Three of these tie the left and right idler caps of a crawler into one rigid frame, which slides to tension both track belts.

The caps' inner faces are 437.6 mm apart. Seen from the idler axle, the rods' axes lie 4 mm behind it at axle height, and 36 mm ahead of it at 15 mm above and below. An M6 screw comes through 5 mm of each cap into each end. A cross wall stands 15 mm behind the axis of the rear rod, and the frame can slide 5 mm toward it.

Each belt pulls its cap rearward outside the frame while a spring pushes forward inside it, 92.5 mm apart. In a hard reversal the force is 1,444 N. That puts 3.3 kN of compression on the rear rod and 1.7 kN of tension on each front one. Wet, outdoors; 150 a year.

Compression in the rear rod sets the diameter, because a long thin rod buckles before it crushes. In 14 mm 6061 bar the limit with pinned ends is π² × 70,000 × 1,886 / 437.6² = 6.8 kN, twice the load. At the tapped ends the direct stress is only 3,300 / 126 = 26 MPa.

All three rods are the same, so a fitter can't mix them up. At 14 mm they leave 16 mm between the front pair and 8 mm to the wall, or 3 mm with the frame fully back.

Each is bright bar with its ends faced and tapped in a lathe collet; the outside needs no cut. The length between the faces is what keeps the caps parallel, so the ends are faced, not left as sawn. The M6 threads are 14 mm deep. A 16 mm screw uses 11 mm of that after the cap's 5 mm. Small chamfers finish the ends.

The model, in build123d:

```python
"""Idler rod."""

from math import radians, sin, tan
from build123d import *

COARSE = {3: 0.5, 4: 0.7, 5: 0.8, 6: 1, 8: 1.25, 10: 1.5}  # ISO metric pitches
BAR_THREAD = 14
PLATE_IN = 232
CAP_T = 12
STRUT_D = 14
SLIDE_FLANGE = (18, 1)
CAP_GAP = SLIDE_FLANGE[1] + 0.2
ROD_END = PLATE_IN - CAP_GAP - CAP_T
STRUT_OUTSIDE, ROD_OUTSIDE = ([(STRUT_D, -end, 0.5), (STRUT_D, end, 0.5)] for end in (PLATE_IN, ROD_END))


def outline(corners):
    """A face through corners (x, y) or (x, y, radius)."""
    points, arcs, ends = [Vector(*c[:2]) for c in corners], [], []
    for k, (corner, p) in enumerate(zip(corners, points)):
        u, v = (points[k - 1] - p).normalized(), (points[(k + 1) % len(points)] - p).normalized()
        half, r = radians(u.get_angle(v)) / 2, corner[2] if len(corner) > 2 else 0
        ends.append((p + u * (r / tan(half)), p + v * (r / tan(half))))
        if r:
            arcs.append(Edge.make_three_point_arc(ends[-1][0], p + (u + v).normalized() * r * (1 / sin(half) - 1), ends[-1][1]))
    lines = [Edge.make_line(a[1], b[0]) for a, b in zip(ends, ends[1:] + ends[:1]) if (a[1] - b[0]).length > 1e-6]
    face = Face(Wire.combine(lines + arcs)[0])
    return face if face.normal_at().Z > 0 else -face


def chamfered(profile, inside=False):
    """The points (diameter, z) of a turned profile, with its chamfers."""
    face = 1000 if inside else -1000
    ring = [Vector(d / 2, z) for d, z, *_ in [(profile[0][0] + face, profile[0][1]), *profile, (profile[-1][0] + face, profile[-1][1])]]
    points = []
    for (_, _, *chamfer_size), before, p, after in zip(profile, ring, ring[1:], ring[2:]):
        points += [p + (q - p).normalized() * chamfer_size[0] for q in (before, after)] if chamfer_size else [p]
    return [(2 * p.X, p.Y) for p in points]


def section(outside, inside=()):
    """Half the section of a turned piece, to be revolved about z. A bore that starts inside the piece is blind."""
    skin, bore = chamfered(outside), chamfered(inside, True) if inside else []
    if not bore:
        bore = [(0, skin[0][1]), (0, skin[-1][1])]
    elif bore[0][1] > skin[0][1] + 1e-6:
        bore = [(0, skin[0][1]), (0, bore[0][1]), *bore]
    return Plane.XZ * outline([(d / 2, z) for d, z in skin + bore[::-1]])


def drill(places, d, depth):
    """Blind holes with the drill's point."""
    tool = Solid.revolve(Plane.XZ * outline([(0, 2), (d / 2, 2), (d / 2, -depth), (0, -depth - 0.3 * d)]), 360, Axis.Z)
    add([p * tool for p in places], mode=Mode.SUBTRACT)


def core(d, pitch):
    """The stock drill for a thread."""
    return round(d - pitch + 0.01, 1) if d < 14 else round(2 * (d - pitch)) / 2


def tap(places, d, depth, pitch=None):
    """Blind threads, drilled three pitches deeper."""
    pitch = pitch or COARSE[d]
    drill(places, core(d, pitch), depth + 3 * pitch)
    add([p * Solid.make_cylinder(d / 2, depth + 2, Plane.XY.offset(-depth)) for p in places], mode=Mode.SUBTRACT)


FLIP = Rot(180, 0, 0)
profile = ROD_OUTSIDE

end = profile[-1][1]
with BuildPart() as strut:
    revolve(section(profile), Axis.Z)
    tap([Pos(0, 0, end), Pos(0, 0, -end) * FLIP], 6, BAR_THREAD)

result = strut.part
```
